- Front panel over a robot's camera and sonars. Distances are forward from the robot's axis, heights from the floor.
- Two posts with front faces at 152, 106 either side of the middle, have through holes for screws from behind at heights 780 and 820. The posts are 20 mm deep.
- The shell below ends 0.6 under a sloping line, from 697 high at 215 forward up to 876 at 88; its outside radius is 215.
- The cap's edge above rises from 876 at 88 forward to 905 at 230.
- The camera looks out 38 degrees below level, through a point at 190 forward and 874 high, and needs a view 112 wide.
- Two sonar pairs sit in rubber sleeves with oval necks, 48 x 20, at height 761, 34 either side.
- Hands push on it. 3,000 a year.

A camera that looks 38 degrees down would see mostly the inside of a plain upright panel. So I sink a recess into the front and let its brow overhang. The brow lies square to the line of sight, and a slit 112 mm wide and 8 mm high in it gives the view while room lights stay out of the lens.

The panel is 3 mm PC-ABS, tougher than plain ABS round thread-forming screws. Four bosses reach back to the posts; a 32 mm screw through 20 mm of post leaves 12 mm in the plastic. No screw shows in front.

Along the sloping lower edge runs a collar that carries on the shell's line. It stands 1 mm proud of the shell at the lowest point and, with its draft, ends just inside it at the top. The top stays 0.8 mm under the cap's edge, to take up differences in height.

Slit, sonar holes, recess and bosses all lie along the forward direction, so the mould opens that way without slides.

The model, in CadQuery:

```python
"""Fascia."""

import math
import cadquery as cq

WALL = 3
DRAFT = math.tan(math.radians(1))
SILL_Z = 589
CAP_SEAM = ((-100, 826), (0, 855), (88, 876), (230, 905))  # y, z of the cap's lower edge
COLLAR_FOOT = (215, 697)  # y, z of the fascia's lowest point
FASCIA_GAP = 0.8  # under the cap's lower edge, over this panel: it takes up differences in height
BEAD, BEAD_R = 4, 217
BAND_R, BAND_LEAN = 211.7, 0.0095  # the cap's side wall at the sill's height, and its draft
RECESS = ((209, 894), (172, 846), (209, 788))  # y, z of the camera recess: brow, root, chin
RECESS_X = (94, 68)  # half widths at brow and chin
RECESS_BACK, RECESS_BLEND = 180, 5  # y of its upright back wall, and the radius round its rim
BROW_POCKET, BROW_POCKET_X, BROW_POCKET_UP = (11, 4.5), 54, 45
SLIT, SLIT_UP = (112, 8), 35  # the camera's slit, and its distance from the root
SONAR_X = 34
SONAR_Z = 761
SLEEVE_HOLE = (48, 20)
BACK_POSTS = [(106, 142), (-106, 142)]
POST = 20
FASCIA_SCREWS = (780, 820)
BOSS_D, PILOT_D = 8, 3.2  # for 3.9 thread-forming screws
FAR = 400  # beyond every shell


def side_view():
    """A y, z workplane at the far left, to extrude across the whole robot."""
    return cq.Workplane("YZ", origin=(-FAR, 0, 0))


def peg(at, d, length, taper):
    """A round bar from at along y; its radius grows by taper for each millimetre."""
    return cq.Workplane(
        obj=cq.Solid.makeCone(d / 2, d / 2 + taper * length, length, cq.Vector(*at), cq.Vector(0, 1, 0))
    )


def mound(plane, at, size, corner, height, slope):
    """A rounded rectangle on the plane that widens by slope degrees over height (negative: below the plane)."""
    grow = abs(height) * math.tan(math.radians(slope))
    x, y, z = at
    sections = [
        cq.Sketch()
        .rect(size[0] + 2 * more, size[1] + 2 * more)
        .vertices()
        .fillet(corner + more)
        .moved(cq.Location((x, y, z + level)))
        for level, more in ((0, 0), (height, grow))
    ]
    return cq.Workplane(plane).placeSketch(*sections).loft(ruled=True)


def band_form(r):
    """The cap's side wall, of radius r at the sill."""
    low, high = SILL_Z - 60, 1000
    wall = [(-(r - BAND_LEAN * (z - SILL_Z)), z) for z in (low, high)]
    return (
        cq.Workplane("YZ")
        .polyline([(0, low), *wall, (0, high)])
        .close()
        .revolve(360, (0, 0, 0), (0, 1, 0))
    )


def below_cap(gap):
    """The room of this panel: gap under the cap's edge."""
    a, b, _, c = [(y, z - gap) for y, z in CAP_SEAM]
    return (
        side_view()
        .moveTo(a[0], 0)
        .lineTo(*a)
        .threePointArc(b, c)
        .lineTo(FAR, c[1] + 20)
        .lineTo(FAR, 0)
        .close()
        .extrude(2 * FAR)
    )


def over_collar(lift=0.0):
    """All that lies over the sloping edge on which the fascia stands."""
    (y0, z0), (y1, z1) = CAP_SEAM[2], COLLAR_FOOT
    high, low = [(y, z0 + lift + (y - y0) * (z1 - z0) / (y1 - y0)) for y in (0, FAR)]
    return side_view().polyline([high, low, (FAR, high[1])]).close().extrude(2 * FAR)


X = cq.Vector(1, 0, 0)
BROW = (cq.Vector(0, *RECESS[0]) - cq.Vector(0, *RECESS[1])).normalized()
SLIT_PLANE = cq.Plane(cq.Vector(0, *RECESS[1]) + BROW * SLIT_UP, X, X.cross(BROW))  # its z points into the robot


def fascia_form(inset):
    (y0, brow), (y1, root), (_, chin) = RECESS
    bottom, top = chin - 4 - inset, brow + 2 + inset
    sections = []
    for y, shrink in ((y1 - 10, 16), (y0 + 10, -4)):
        high, low = [x + inset - shrink for x in RECESS_X]
        sections.append(
            cq.Sketch()
            .polygon([(low, bottom), (high, top), (-high, top), (-low, bottom), (low, bottom)])
            .vertices("<Y")
            .fillet(20 + inset)
            .reset()
            .vertices(">Y")
            .fillet(14 + inset)
            .reset()
            .moved(cq.Location((0, 0, -y)))
        )
    y = y1 - 1.22 * inset
    back = [
        (RECESS_BACK - inset, root + (z - root) * (RECESS_BACK - inset - y) / (y0 - y1))
        for z in (brow, chin)
    ]
    front = [(y + 2 * (y0 - y1), 2 * z - root) for z in (chin, brow)]
    profile = cq.Sketch().polygon([*back, *front, back[0]]).vertices("<X").fillet(2 + inset).reset()
    recess = (
        cq.Workplane("XZ")
        .placeSketch(*sections)
        .loft(ruled=True)
        .intersect(side_view().placeSketch(profile).extrude(2 * FAR))
    )

    form = band_form(BAND_R - inset).cut(recess)
    wall = max(form.faces().vals(), key=lambda f: f.Area())
    rim = [e for w in wall.innerWires() for e in w.Edges()]
    return form.newObject(rim).fillet(RECESS_BLEND - inset)


fascia = (
    fascia_form(0)
    .union(band_form(BEAD_R).cut(over_collar(1.8 * BEAD)))  # the collar
    .cut(fascia_form(WALL))
    .intersect(over_collar())
    .intersect(below_cap(FASCIA_GAP))
)

for s in (1, -1):
    fascia = fascia.cut(
        mound(SLIT_PLANE, (s * BROW_POCKET_X, BROW_POCKET_UP - SLIT_UP, 1), BROW_POCKET, 1, -2, 45)
    )

fascia = fascia.cut(
    cq.Workplane("XZ")
    .pushPoints([(SONAR_X, SONAR_Z), (-SONAR_X, SONAR_Z)])
    .slot2D(*SLEEVE_HOLE)
    .extrude(-FAR)
).cut(
    cq.Workplane("XZ")
    .pushPoints([(0, SLIT_PLANE.origin.z)])
    .slot2D(*SLIT)
    .extrude(-FAR)
)

for x, y in BACK_POSTS:  # bosses
    for z in FASCIA_SCREWS:
        foot = (x, y + POST / 2, z)
        boss = peg(foot, BOSS_D - 0.5, 40, DRAFT / 1.8).intersect(band_form(BAND_R - WALL / 2))
        fascia = fascia.union(boss).cut(peg(foot, PILOT_D, 24.5, -DRAFT / 1.8))

result = fascia
```
